The motor of a bench centrifuge is bolted to a steel plate that floats on rubber mounts. Three posts must catch this plate before the rotor hits its chamber. Design the post.

- It stands on a 3 mm steel floor with an M5 thread on the post's axis. An M5 × 35 screw comes from above through a washer 15 mm wide and 1.2 mm thick.
- At rest the plate lies 15 to 30 mm above the floor. Its 11 mm hole is centred on the post, and it is lowered over the post in assembly.
- The plate may move 1.5 mm sideways, 1.3 mm down and 0.7 mm up.
- If a full tube is lost at top speed, one post may take 425 N sideways and 330 N up or down.
- Under the plate, 12 mm round the axis is free.
- Indoors, 5 to 40 °C, occasional drips.
- 9,000 a year.

The post has to stop the plate in three directions, yet let it drop over from above. It is therefore a sleeve with a single shoulder, and the washer screwed on top becomes the upper stop.

- **Stem, 8 mm:** leaves 1.5 mm all round in the 11 mm hole.
- **Shoulder at 13.7 mm:** the plate lands after 1.3 mm.
- **Height, 30.7 mm:** the washer stops the plate after 0.7 mm.
- **Foot, 15 mm:** still reaches 0.5 mm under the plate on the far side at full sway. A push at the plate's top edge with full lift at the washer's rim needs (425 × 30.7 + 330 × 15) / 7.5 = 2,400 N of screw clamp to keep the foot down, which an M5 gives.

The 5.5 mm bore clears the screw and leaves a 1.25 mm wall. The same load, 17 mm above the shoulder, bends the stem's root with (425 × 17 + 330 × 7.5) / 39 = 249 MPa, below yield for drawn bar.

It is turned from free-cutting steel, then zinc plated against drips.

CAD program (FreeCAD, mm):

```python
"""Stop post."""

import FreeCAD as App
import Part
from FreeCAD import Vector

MOUNT_H = 15
PLATE_T = 15
STOP_FOOT = 15
STOP_STEM = 8
STOP_BORE = 5.5
STOP_DROP = 1.3
STOP_RISE = 0.7
STOP_SHOULDER = MOUNT_H - STOP_DROP
STOP_H = MOUNT_H + PLATE_T + STOP_RISE

foot = Part.makeCylinder(STOP_FOOT / 2, STOP_SHOULDER)
stem = Part.makeCylinder(STOP_STEM / 2, STOP_H)
bore = Part.makeCylinder(STOP_BORE / 2, STOP_H)
post = foot.fuse(stem).removeSplitter().cut(bore).removeSplitter()

result = post
Part.show(result)
```
